The lid of a waffle iron needs an outer skin that also carries its handle. Datum: the plates' meeting plane, z = 0; handle at +y.
- Upper plate: ledge at z = 5, out to radius 106; lugs tapped M3 at z = 16, at -55°, 55°, 125° and 180° from +x, with faces at radius 104.4 at the ledge, leaning in 1.5°.
- Handle piece: four posts at (±28, ±66), z = 27, screwed from inside with 3 mm screws. Front posts pull 41 N each; a hand presses with 100 N.
- Thermostat: up to z = 28 in the middle; its 6 mm spindle passes through.
- Hinge block at the rear: 40 wide, up to z = 15.5. The lid turns 100° about y = -97, z = 5, past a lower rim of radius 108.5.
- 14 mm bush at -40°, z = 16, entered from the rim; 8 mm lamp at 140°.
- Earth: the skin covers live 230 V parts, so a 6.3 mm stainless earth tab is spot-welded inside the roof, its foot 10 to 18 mm from the middle toward -x.
- Hot, wiped, visible; 60,000 a year.

Drawn 430 stainless suits a hot, visible skin: it needs no paint and can be brushed. The blank is about 255 mm for a pan 211 mm across, a ratio of 1.2, so one draw is enough. The sheet is 0.8 mm because the roof carries the handle.

The wall leans 1.5° like the lugs. The roof is crowned by 4.5 mm, which stiffens it and gives 30.7 mm inside the middle, clear of the thermostat. Four dimples give the posts flat seats, 10 mm across.

The other openings are pierced after drawing. The hinge notch is 43 mm wide and reaches z = 20.5. Fully open, its upper edge passes 2.4 mm behind the lower rim; a notch ending at the block's top would strike that rim. The bush's slot is open to the rim, so the shell can be lowered after the wiring is done. The edge stops 0.15 mm above the ledge.

The part in CadQuery (millimetres):

```python
"""Upper shell."""

from math import radians, tan
import cadquery as cq

SHELL_R, SHELL_H, SHELL_T, SHELL_DRAFT, CROWN = 105.5, 22, 0.8, 1.5, 4.5  # stout sheet, since the roof carries the handle piece
SHELL_EDGE = 2
LEDGE, RIM_GAP = 5, 0.15  # the shell's rim stands just clear of this ledge
WALL_HOLE_Z, BUSH_HOLE, LAMP_HOLE = 16, 14, 8
UPPER_SCREWS, UPPER_BUSH = (-55, 55, 125, 180), -40  # degrees from +x; a screw on each side of the handle
LAMP_ANGLE = 140
SEATS, SEAT_D, SEAT_Z = [(x, y) for x in (-28, 28) for y in (-66, 66)], 10, 27  # dimples for the handle piece's posts and their screws
NOTCH_W, NOTCH_H, NOTCH_FLARE = 43, 15.5, 3
NOTCH_SIDE = [(NOTCH_W / 2 + NOTCH_FLARE, LEDGE), (NOTCH_W / 2, LEDGE + 2 * NOTCH_FLARE), (NOTCH_W / 2, LEDGE + NOTCH_H)]
SPINDLE_HOLE, CLEAR = 16, 3.4
RIM_NOTCH_Y = -89


def on_wall(angle):
    """A workplane on the outside of a shell's wall, z pointing out of it."""
    r = SHELL_R - (WALL_HOLE_Z - LEDGE) * tan(radians(SHELL_DRAFT))
    place = (
        cq.Location((0, 0, 0), (0, 0, 1), angle)
        * cq.Location((r, 0, WALL_HOLE_Z))
        * cq.Location((0, 0, 0), (0, 1, 0), 90 - SHELL_DRAFT)
    )
    return cq.Workplane(cq.Plane(place))


def rounded_edge(start, control, corner, foot, radius):
    """The crown's curve up to the rounding of its edge, then the rounding's middle and end."""
    wall = (corner - foot).normalized()
    outward = cq.Vector(wall.y, -wall.x)
    low, high = 0.0, 1.0
    for _ in range(60):  # halve towards the place where the arc touches both crown and wall
        t = (low + high) / 2
        bend = start + (control - start) * t
        ahead = control + (corner - control) * t
        touch = bend + (ahead - bend) * t
        along = (ahead - bend).normalized()
        upward = cq.Vector(-along.y, along.x)
        centre = touch - upward * radius
        if (corner - centre).dot(outward) > radius:
            low = t
        else:
            high = t
    middle = centre + (upward + outward).normalized() * radius
    return [start, bend, touch], middle, centre + outward * radius


def pan(inset=0.0):
    """The outside of a shell, or the form that lies inset within it."""
    edge, top = SHELL_R - SHELL_H * tan(radians(SHELL_DRAFT)) - inset, LEDGE + SHELL_H + CROWN - inset
    crown, middle, end = rounded_edge(
        cq.Vector(10, top),
        cq.Vector(edge / 2 + 5, top),
        cq.Vector(edge, top - CROWN),
        cq.Vector(SHELL_R - inset, LEDGE),
        SHELL_EDGE - inset,
    )
    form = (
        cq.Workplane("XZ")
        .moveTo(10, top)
        .bezier(crown)
        .threePointArc(middle, end)
        .lineTo(SHELL_R - inset, LEDGE)
        .lineTo(0, LEDGE)
        .lineTo(0, top)
        .close()
        .revolve(360, (0, 0, 0), (0, 1, 0))
    )
    seat_r = SEAT_D / 2 + inset / 4
    for x, y in SEATS:
        form = form.cut(cq.Workplane(obj=cq.Solid.makeCone(seat_r, seat_r + 10, 5, cq.Vector(x, y, SEAT_Z - inset))))
    return form


def shell(screws, bush):
    part = pan().cut(pan(SHELL_T))
    part = part.cut(cq.Workplane("XY").circle(SHELL_R + 5).extrude(LEDGE + RIM_GAP))
    for a in screws:
        part = part.cut(on_wall(a).circle(CLEAR / 2).extrude(3, both=True))
    # open to the rim, so that the shell goes on after the wiring
    part = part.cut(
        on_wall(bush).center(WALL_HOLE_Z / 2, 0).slot2D(WALL_HOLE_Z + BUSH_HOLE, BUSH_HOLE).extrude(3, both=True)
    )
    return part.cut(
        cq.Workplane("XY", origin=(0, 0, SEAT_Z)).pushPoints(SEATS).circle(CLEAR / 2).extrude(3, both=True)
    )


result = (
    shell(UPPER_SCREWS, UPPER_BUSH)
    .cut(
        cq.Workplane("XZ", origin=(0, RIM_NOTCH_Y, 0))
        .polyline(NOTCH_SIDE + [(-x, z) for x, z in NOTCH_SIDE[::-1]])
        .close()
        .extrude(20)
    )
    .cut(cq.Workplane("XY").circle(SPINDLE_HOLE / 2).extrude(40, both=True))
    .cut(on_wall(LAMP_ANGLE).circle(LAMP_HOLE / 2).extrude(3, both=True))
)
```
